- At the free end of a plotter's arm, this part holds the idler that returns the drive belt. Sliding it along the arm tensions the belt.
- Datum: the idler's upright axle, an M5 screw; x points away from the arm.
- The arm is a 20 mm square profile that ends at x = -10. Its top face, with an open slot for M5 slot nuts, lies 10 mm above the belt's centre line.
- The idler has 18 mm flanges and hangs below the part.
- Belt tension is 15 N in each run, so 30 N pulls the axle toward the arm.
- A wheel of the writing head, 15.2 mm across, rolls along the arm's top. Its centre must be able to come to x = -45, and this part has to stop it before it reaches the idler.
- Indoor use. 1,500 a year.

Thirty newtons act on the axle 10 mm below the arm's top, so the plate is bent as well as pulled. In 5 mm cast acrylic the lever to its mid-plane is 12.5 mm and the moment 375 N mm. Across the axle hole 12.8 mm of width is left, which gives 7.5 MPa with the direct pull included, low enough for acrylic under lasting load.

One M5 screw into a slot nut clamps the plate, 21.5 mm behind the axle and 11.5 mm in from the arm's end. Loosening it lets plate and idler slide together to set the belt.

The plate is 18 mm wide, like the idler's flanges, and its outer end is rounded about the axle. The rear edge is straight, 29 mm behind the axle, and the head's wheel stops against it with its centre at about x = -36.5. Laser cutting makes the outline and both 5.2 mm holes in one go.

The model, in build123d:

```python
"""Idler plate."""

from build123d import *

PLATE_T = 5
AXLE_HOLE = 5.2
IDLER_PLATE_W, IDLER_PLATE_BACK, IDLER_PLATE_PITCH, IDLER_PLATE_R = 18, 29, 21.5, 0.5


def span(x0, x1, y0, y1):
    """A rectangle between two pairs of edges."""
    with BuildSketch() as s:
        with Locations((x0, y0)):
            Rectangle(x1 - x0, y1 - y0, align=Align.MIN)
    return s.sketch


def idler_outline():
    with BuildSketch() as s:
        add(span(-IDLER_PLATE_BACK, 0, -IDLER_PLATE_W / 2, IDLER_PLATE_W / 2))
        fillet(s.vertices().group_by(Axis.X)[0], IDLER_PLATE_R)
        Circle(IDLER_PLATE_W / 2)
        with Locations((0, 0), (-IDLER_PLATE_PITCH, 0)):
            Circle(AXLE_HOLE / 2, mode=Mode.SUBTRACT)
    return s.sketch


with BuildPart() as p:
    extrude(idler_outline(), PLATE_T)

result = p.part
```
